When a linear axis overruns during set-up, 44 kg arrives at 1 m/s, and with gravity about 27 J must be absorbed without the force passing 7 kN. Heights are taken from the middle of the striking face. The part meets a metal lug 44 mm wide that reaches 6 mm below this line, and rests on a holder whose face lies 24 mm behind the lug at first touch; the holder has a round-ended pocket 30 x 6 mm, 6.5 mm deep, on the same line. A steel strip runs 7 mm above, and the beam's opening is 50 mm wide. Service is at −10 to 60 °C, with 2,000 pieces made yearly.

There are only 24 mm in which to stop, so the material must take a deep squeeze and recover. I choose polyurethane at 90 Shore A. The block is 38 x 12 mm with round ends, 425 mm² in section: narrower than the lug, and 1 mm under the strip.

Squeezed by half, I estimate 7 kN and about 33 J, a mean of 2.75 kN over 12 mm. That covers the 27 J with some reserve. Squeezed this far, the block bulges by about 4 mm and may lift the strip, so both have to be tested. My estimate is for room temperature; polyurethane stiffens in the cold and softens in the warm, so force and energy have to be tested at −10 and 60 °C too.

A tenon 30.5 x 6.5 mm and 6 mm long is moulded on behind. It is 0.5 mm larger than the pocket each way and holds without glue or screw; the shoulder round it takes the blow. A 1 mm chamfer on the tenon's end helps it into the pocket. The mould parts at half height.

The part in CadQuery (millimetres):

```python
"""Buffer. Its striking face lies on x = 0; its tenon is squeezed into the holder's pocket."""

import cadquery as cq

BUFFER_W, BUFFER_H, BUFFER_L, BUFFER_CHAMFER = 38, 12, 24, 1
TENON_W, TENON_H, TENON_L, TENON_PRESS = 30, 6, 6, 0.5

tenon = (
    cq.Workplane("YZ")
    .workplane(offset=BUFFER_L)
    .slot2D(TENON_W + TENON_PRESS, TENON_H + TENON_PRESS)
    .extrude(TENON_L)
)

buffer = (
    cq.Workplane("YZ")
    .slot2D(BUFFER_W, BUFFER_H)
    .extrude(BUFFER_L)
    .union(tenon)
    .faces("<X or >X")
    .edges()
    .chamfer(BUFFER_CHAMFER)
)

result = buffer
```
